- Carries and turns one drive wheel of an indoor robot.
- Datum: the inboard face of the inner bearing; outboard is positive.
- Two ball bearings, 12 × 28 × 8, at 0 to 8 and 16 to 24 mm, with a loose spacer between. Their inner rings are pushed on by hand and may be shouldered up to 17 mm diameter.
- Wheel hub from 24 to 48.5 mm, bore 12, with a keyway for a 4 × 4 × 16 key. An M5 × 12 screw with a 1.2 mm washer holds it on.
- Clamp coupling, bore 10, whose outboard end is at −4 mm. The motor's shaft comes into it as far as −20.
- Loads: 150 N across the axle at 31 mm, 4.5 N m of torque.
- The wheel must come off in service with one screw. 2,000 a year.

A single end screw should hold the wheel and the bearings, so everything is stacked against one collar. The collar is 16 mm across and 3 thick, and stays inside the inner ring's shoulder. Bearings, spacer and hub follow on a 12 mm journal. The journal ends at 48 mm, half a millimetre inside the hub, so the washer clamps the stack and not the axle.

The journal is turned 0.02 under 12 for the hand fit. Stainless 303 cuts freely and needs no plating, which would use up that fit.

Inboard, a 10 mm stub fills 14 mm of the coupling and stops 2 mm short of the motor's shaft. It is the thinnest full section: 4,500 / 196 = 23 MPa in torsion. Bending at the outer bearing is 150 × 11 / 170 = 10 MPa.

The keyway is milled 2.5 deep. That leaves 1 mm to the M5 thread, which is tapped 13 deep.

CAD program (CadQuery, mm):

```python
"""Axle. From the collar's face, outward."""

import cadquery as cq

MOTOR_SHAFT = 10
AXLE_D = 12
AXLE_BEARINGS_X = (143, 159)
AXLE_STUB, AXLE_COLLAR_D, AXLE_L = 18, 16, 48
KEY_X, KEY_L, KEY_W, KEY_DEPTH = 180, 16, 4, 2.5  # DIN 6885 A
AXLE_COLLAR_T = 3
AXLE_THREAD = 13
SLIP = 0.02

stub_r, collar_r, axle_r = MOTOR_SHAFT / 2, AXLE_COLLAR_D / 2, (AXLE_D - SLIP) / 2

axle = (
    cq.Workplane("XZ")
    .polyline([
        (0, -AXLE_STUB),
        (stub_r - 0.5, -AXLE_STUB),
        (stub_r, -AXLE_STUB + 0.5),
        (stub_r, -AXLE_COLLAR_T),
        (collar_r - 0.3, -AXLE_COLLAR_T),
        (collar_r, -AXLE_COLLAR_T + 0.3),
        (collar_r, -0.3),
        (collar_r - 0.3, 0),
        (axle_r, 0),
        (axle_r, AXLE_L - 0.5),
        (axle_r - 0.5, AXLE_L),
        (0, AXLE_L),
    ])
    .close()
    .revolve(360, (0, 0, 0), (0, 1, 0))
)

axle = (
    axle.copyWorkplane(cq.Workplane("XY", origin=(0, 0, AXLE_L)))
    .pushPoints([(0, 0)])
    .cboreHole(4.2, 5, AXLE_THREAD, depth=AXLE_THREAD + 4)
)

keyway = (
    cq.Workplane("YZ")
    .workplane(offset=AXLE_D / 2 - KEY_DEPTH)
    .center(0, KEY_X - AXLE_BEARINGS_X[0])
    .slot2D(KEY_L, KEY_W, 90)
    .extrude(KEY_W)
)

result = axle.cut(keyway)
```
